- Ties the front ends of two nose cheeks on a racing quadcopter, and can be hit between them when it lands on its nose.
- The cheeks' inner faces are 24 mm apart and parallel. Each cheek is 5 thick and has a 3.2 mm hole on the bar's axis, for an M3 screw from outside.
- A soft camera mount on each cheek comes within 3.8 mm of that axis.
- Load: a nose landing of the whole aircraft, 950 g, at 8 g, about 75 N, at worst on the middle of the bar.
- Knocks, wet grass, grit.
- Yearly need: 4,000.

The bar is a spacer and a bumper at once, so a round one, tapped at both ends, does the work with the fewest cuts. It is turned from 7075-T6 and anodised against wet grass.

Its length is the cheeks' distance, 24 mm. At 6 mm across it stays 0.8 mm clear of the camera mounts. A 75 N blow on the middle gives 75 x 24 / 4 = 450 N mm; the section there resists with 21 mm³, so the stress is 21 MPa, a small part of what the alloy bears.

The M3 threads are 6 deep in holes drilled 8. An M3 x 10 screw passes the 5 mm cheek and engages 5 mm. Between the two drillings more than 6 mm stays solid, just where the bending is greatest. The ends have a 0.2 mm chamfer, which leaves nearly the whole ring as a face against the cheek.

The model, in CadQuery:

```python
"""Crossbar."""

import math
import cadquery as cq

POST_THREAD = 6
POST_DRILLED = 8
M3_CORE = 2.5
CHEEK_Y = 12
CROSSBAR_D = 6

diameter = CROSSBAR_D
length = 2 * CHEEK_Y
edge = 0.2

point = M3_CORE / 2 / math.tan(math.radians(59))
bore = [
    (0, POST_DRILLED + point),
    (M3_CORE / 2, POST_DRILLED),
    (M3_CORE / 2, POST_THREAD),
    (1.5, POST_THREAD),
    (1.5, 0),
    (diameter / 2 - edge, 0),
    (diameter / 2, edge),
]

result = (
    cq.Workplane("XZ")
    .polyline(bore + [(r, length - z) for r, z in reversed(bore)])
    .close()
    .revolve(360, (0, 0, 0), (0, 1, 0))
)
```
